Two servo motors and the plugs of the wrist harness stand out of a robot's elbow housing, and need a hood that a fitter can lift off. Datum: a point in the housing's flat rim, z outward.

The rim is a rounded outline from x = -214 to 160 and y = -186 to 135, with a 9 mm wall. It has M6 threads at (-202, 5), (-126, 115), (72, 115), (148, -22), (110, -147) and (-164, -147). A gasket 1 mm thick lies on it. The larger motor reaches z = 139. Cables bend over the plugs up to z = 172, near the middle. Nothing outside limits the height, but the elbow swings past steelwork, so no corners that catch. Users want to clip their own cables to it. Expect knocks, spatter and hosing, IP65. We build 800 arms a year.

A hood this deep and rounded would need costly press tools in sheet, and plastic would suffer from spatter. Sand-cast A356 gives the shape at this volume, moulded rim up with one core.

The skin carries on the housing's outline and closes in a dome 202 mm above the rim. With a 7 mm wall that leaves 195 mm inside at the crown, and the highest cable bend still clears the dome where it falls away. The sides have draft, and the round top has nothing to catch on steelwork.

The six M6 screws stand inside the outline, so the core leaves solid metal round each. Scallops open to the outside and let a key reach the heads, 23 mm above the rim. They widen upward, so the pattern still draws. Only the rim is faced; the heads bear on the cast surface. Two M5 threads through the wall take cable clips. They open into the hood, so an M5 x 8 screw closes each until it is used; for IP65 that screw, and later the clip's, goes in with a sealing thread locker. Six shallow grooves down the sides and two steps near the top complete the outside.

CAD program (FreeCAD, mm):

```python
"""Elbow cover."""

import math
import FreeCAD as App
import Part
from FreeCAD import Vector

STOCK = 3
DRAFT = 1.5
GASKET = 1

ELBOW_RIM = 20
ELBOW_FULL = (3, 3.5)
ELBOW_ROW = (ELBOW_RIM + STOCK, -214, 160, -186, 135)
COVER_ROWS = ((ELBOW_RIM + GASKET - STOCK, -214, 160, -186, 135), (80, -212, 155, -184, 133), (222, -209, 146, -182, 131))
COVER_END = 82
COVER_WALL = 7
COVER_BOSS = 12
COVER_SCALLOP = 13
COVER_GROOVE = (7, 2.8, 42, 150)
COVER_GROOVES = (-128, -94, -57, -22, 38, 80)
COVER_STEPS = ((156, 3), (176, 4))
COVER_SPARES = ((-204, -31, 136), (-183, 58, 146))
SCREW_SPOTS = ((-202, 5), (-126, 115), (72, 115), (148, -22), (110, -147), (-164, -147))
SCREW_GRIP = 23
SCREW_CLEARANCE = 6.6
SPARE_SCREW = 5  # closes a thread for the user's cable clips

UP = Vector(0, 0, 1)


def polar(r, angle):
    return Vector(r * math.cos(math.radians(angle)), r * math.sin(math.radians(angle)), 0)


def lean(height, angle=DRAFT):
    return height * math.tan(math.radians(angle))


def spline(points, start, end):
    """A smooth cubic through points at the parameters 0, 1, 2 and so on, with these derivatives at its ends."""
    last = len(points) - 1
    factors, rates = [0.0], [start]
    for i in range(1, last):
        factor = 1 / (4 - factors[-1])
        rates.append(((points[i + 1] - points[i - 1]) * 3 - rates[-1]) * factor)
        factors.append(factor)
    rates.append(end)
    for i in range(last - 1, 0, -1):
        rates[i] = rates[i] - rates[i + 1] * factors[i]
    poles = [points[0], points[0] + start * (1 / 3)]
    for i in range(1, last):
        poles.append(points[i] * 2 - points[i + 1] + (rates[i] * 2 + rates[i + 1]) * (1 / 3))
    poles += [points[last] - end * (1 / 3), points[last]]
    curve = Part.BSplineCurve()
    curve.buildFromPolesMultsKnots(poles, [4] + [1] * (last - 1) + [4], [float(k) for k in range(last + 1)], False, 3)
    return curve.toShape()


def section(x, y0, y1, z0, z1, slope):
    """The outline at height x above the rows' zero: y0 to y1 along X, z0 to z1 along Y. Both halves lean in from the middle by slope, the draft."""
    y, half, edges = (y0 + y1) / 2, (y1 - y0) / 2, []
    level = x - ELBOW_RIM  # the cover stands on the housing's rim
    for high, power in zip((z1, z0), ELBOW_FULL):
        inward = min(slope * abs(high), 0.6 * half)
        fine = []
        for k in range(401):
            t = k * math.pi / 400
            r = abs(math.sin(t)) ** (2 / power) if 0 < k < 400 else 0
            fine.append(Vector(y + (half - inward * r) * math.copysign(abs(math.cos(t)) ** (2 / power), math.cos(t)), high * r, level))
        run = [0.0]
        for a, b in zip(fine, fine[1:]):
            run.append(run[-1] + (b - a).Length)
        points = [fine[0]]
        for k in range(1, 12):
            s = run[-1] * k / 12
            i = max(j for j in range(400) if run[j] <= s)
            points.append(fine[i] + (fine[i + 1] - fine[i]) * ((s - run[i]) / (run[i + 1] - run[i])))
        points.append(fine[-1])
        ways = [Vector(-inward, way * high, 0).normalize() * (run[-1] / 12) for way in (1, -1)]
        edges.append(spline(points, *ways))
    return Part.Wire(edges)


def rounded(s, depth):
    """Rows that close the end s over depth with a dome."""
    x, y0, y1, z0, z1 = s
    y, out = (y0 + y1) / 2, []
    for f in (0.12, 0.2, 0.3, 0.4, 0.5, 0.6, 0.7, 0.8, 0.87, 0.93, 0.97, 0.99, 1):
        out.append((x + depth * (1 - math.sqrt(1 - f * f)), y + (y0 - y) * f, y + (y1 - y) * f, z0 * f, z1 * f))
    return out


def even(rows):
    """Rows at even steps, on curves that pass through the given ones and never overshoot them: a loft through uneven sections bulges."""
    steps = [math.hypot(b[0] - a[0], max(abs(v - u) for u, v in zip(a[1:], b[1:]))) for a, b in zip(rows, rows[1:])]
    rates = [[(v - u) / h for u, v in zip(a, b)] for a, b, h in zip(rows, rows[1:], steps)]
    slopes = [rates[0], *([2 * p * q / (p + q) if p * q > 0 else 0 for p, q in zip(a, b)] for a, b in zip(rates, rates[1:])), rates[-1]]
    out, count = [], 40
    for i in range(count):
        s, k = i * sum(steps) / (count - 1), 0
        while k < len(steps) - 1 and s > steps[k]:
            s, k = s - steps[k], k + 1
        t, h = s / steps[k], steps[k]
        out.append([(1 + 2 * t) * (1 - t) ** 2 * a + t * (1 - t) ** 2 * h * p + t * t * (3 - 2 * t) * b + t * t * (t - 1) * h * q
                    for a, b, p, q in zip(rows[k], rows[k + 1], slopes[k], slopes[k + 1])])
    return out


def laid(rows, wall, past):
    rows = list(rows)
    if wall:
        inner = []
        for k, r in enumerate(rows):
            a, b = rows[max(k - 1, 0)], rows[min(k + 1, len(rows) - 1)]
            inner.append((r[0], *(r[i] + wall * math.hypot(1, (b[i] - a[i]) / (b[0] - a[0])) * (1 if i % 2 else -1) for i in range(1, 5))))
        rows = inner
        rows[0] = (rows[0][0] - past, *rows[0][1:])
    tip = (rows[-1][0] - wall, *rows[-1][1:])
    return even(rows[:-1] + rounded(tip, wall - COVER_END)[::-1])


def body(rows, wall=0.0, past=1.0, draft=DRAFT):
    """A smooth solid through rows (x, y0, y1, z0, z1), closed by a dome at the last one.
    With wall: the room inside, which runs past the open end."""
    rows = laid(rows, wall, past)
    wires = []
    for k, r in enumerate(rows):
        a, b = rows[max(k - 1, 0)], rows[min(k + 1, len(rows) - 1)]
        steep = min(math.hypot(1, max(abs(b[1] - a[1]), abs(b[2] - a[2])) / (b[0] - a[0])), 4)
        wires.append(section(*r, lean(1, draft) * steep))
    return Part.makeLoft(wires, True, False, False, 8)


def hull(z, *circles):
    """The band round circles (x, y, radius) at height z; they are listed anticlockwise."""
    pairs = list(zip(circles, circles[1:] + circles[:1]))
    leave = [math.degrees(math.atan2(b[1] - a[1], b[0] - a[0]) - math.acos((a[2] - b[2]) / math.hypot(b[0] - a[0], b[1] - a[1]))) for a, b in pairs]
    edges = []
    for (a, b), out, onward in zip(pairs, leave, leave[1:] + leave[:1]):
        start = Vector(a[0], a[1], z) + polar(a[2], out)
        arc = [Vector(b[0], b[1], z) + polar(b[2], out + part * ((onward - out) % 360)) for part in (0, 0.5, 1)]
        edges += [Part.LineSegment(start, arc[0]).toShape(), Part.Arc(*arc).toShape()]
    return Part.Wire(edges)


def cover_point(angle):
    """A place on the cover's rim, so many degrees from -x toward +y, and the way out of the skin there."""
    x, y0, y1, z0, z1 = COVER_ROWS[0]
    rim = section(*COVER_ROWS[0], lean(1))
    way = polar(1, angle)
    target = Vector((y0 + y1) / 2 - way.x * (y1 - y0) / 2, way.y * (z1 if way.y > 0 else -z0), x - ELBOW_RIM)
    point = rim.distToShape(Part.Vertex(target))[1][0][0]
    edge = min(rim.Edges, key=lambda e: e.distToShape(Part.Vertex(point))[0])
    out = edge.tangentAt(edge.Curve.parameter(point)).cross(UP)
    return point, out * math.copysign(1, out.dot(point))


def groove(point, out):
    """A round-ended groove up the skin, leaning with the draft."""
    r, depth, start, end = COVER_GROOVE
    origin = point + out * (r - depth - 1)
    axis = (UP - out * lean(1)).normalize()
    side = (out + UP * lean(1)).normalize()

    def at(u, w):
        return origin + side * u + axis * w

    low, radius = start - ELBOW_RIM, r - 1
    tilt = math.atan2(1, end - low)
    reach = radius / math.tan((math.pi / 2 + tilt) / 2)
    centre = at(r - reach, low + radius)
    first = at(r - reach, low)
    middle = centre + (at(r, low) - centre).normalize() * radius
    last = at(r + reach * math.sin(tilt), low + reach * math.cos(tilt))
    profile = Part.Wire([
        Part.LineSegment(at(0, low), first).toShape(),
        Part.Arc(first, middle, last).toShape(),
        Part.LineSegment(last, at(r + 1, end)).toShape(),
        Part.LineSegment(at(r + 1, end), at(0, end)).toShape(),
        Part.LineSegment(at(0, end), at(0, low)).toShape(),
    ])
    return Part.Face(profile).revolve(origin, axis, 360)


def dome_outline(z, inset, high):
    """The cover's section so far above its rim, where it has begun to close, laid high above that."""
    end, y0, y1, z0, z1 = COVER_ROWS[-1]
    share = math.sqrt(1 - (1 - (end - ELBOW_RIM - z) / COVER_END) ** 2)
    y, half = (y0 + y1) / 2, share * (y1 - y0) / 2 - inset
    return section(ELBOW_RIM + z + high, y - half, y + half, share * z0 + inset, share * z1 - inset, lean(1))


def cover_spares(solid):
    """The seats of the spare screws, on the cover's skin."""
    skin = max(solid.Shells, key=lambda shell: shell.Area)
    seats = []
    for spare in COVER_SPARES:
        point = skin.distToShape(Part.Vertex(*spare))[1][0][0]
        face = min(skin.Faces, key=lambda f: f.distToShape(Part.Vertex(point))[0])
        seats.append((point, face.normalAt(*face.Surface.parameter(point))))
    return seats


def elbow_cover_room():
    room = body(COVER_ROWS, COVER_WALL)
    high = COVER_ROWS[-1][0]
    r, height = COVER_BOSS + 7, high + 2 * STOCK
    for x, y in SCREW_SPOTS:
        boss = Part.makeCone(r - lean(height, 1), r, height, Vector(x, y, high - height))
        boss.rotate(Vector(x, y, 0), UP, math.degrees(math.atan2(y, x)))
        room = room.cut(boss)
    return room


def elbow_cover_skin(solid):
    skin = solid
    rim = section(ELBOW_RIM, *ELBOW_ROW[1:], lean(1))
    r_head, high = COVER_SCALLOP / 2, COVER_ROWS[-1][0]
    for x, y in SCREW_SPOTS:
        edge = rim.distToShape(Part.Vertex(x, y, 0))[1][0][0]
        scallop = Part.makeLoft([hull(z, (0, 0, r_head + lean(z, 1)), (3 * r_head, 0, 2.5 * r_head + lean(z, 1))) for z in (0, high)], True, True)
        turn = App.Rotation(UP, math.degrees(math.atan2(edge.y - y, edge.x - x)))
        scallop.Placement = App.Placement(Vector(x, y, SCREW_GRIP), turn)
        skin = skin.cut(scallop)
    for angle in COVER_GROOVES:
        skin = skin.cut(groove(*cover_point(angle)))
    for z, ledge in COVER_STEPS:
        riser = Part.makeLoft([dome_outline(z, ledge + lean(high, 5), high) for high in (0, 10)], True, True)
        skin = skin.cut(Part.makeCylinder(300, 10, Vector(0, 0, z)).cut(riser))
    return skin


def make_elbow_cover():
    solid = body(COVER_ROWS)
    cover = elbow_cover_skin(solid).cut(elbow_cover_room())
    cover = cover.cut(Part.makeCylinder(300, 2 * STOCK, Vector(0, 0, GASKET - 2 * STOCK)))
    for x, y in SCREW_SPOTS:
        cover = cover.cut(Part.makeCylinder(SCREW_CLEARANCE / 2, SCREW_GRIP, Vector(x, y, 0)))
    through = COVER_WALL + STOCK
    for point, out in cover_spares(solid):
        cover = cover.cut(Part.makeCylinder(SPARE_SCREW / 2, through, point + out * (1 - through), out))
    return cover


result = make_elbow_cover()
Part.show(result)
```
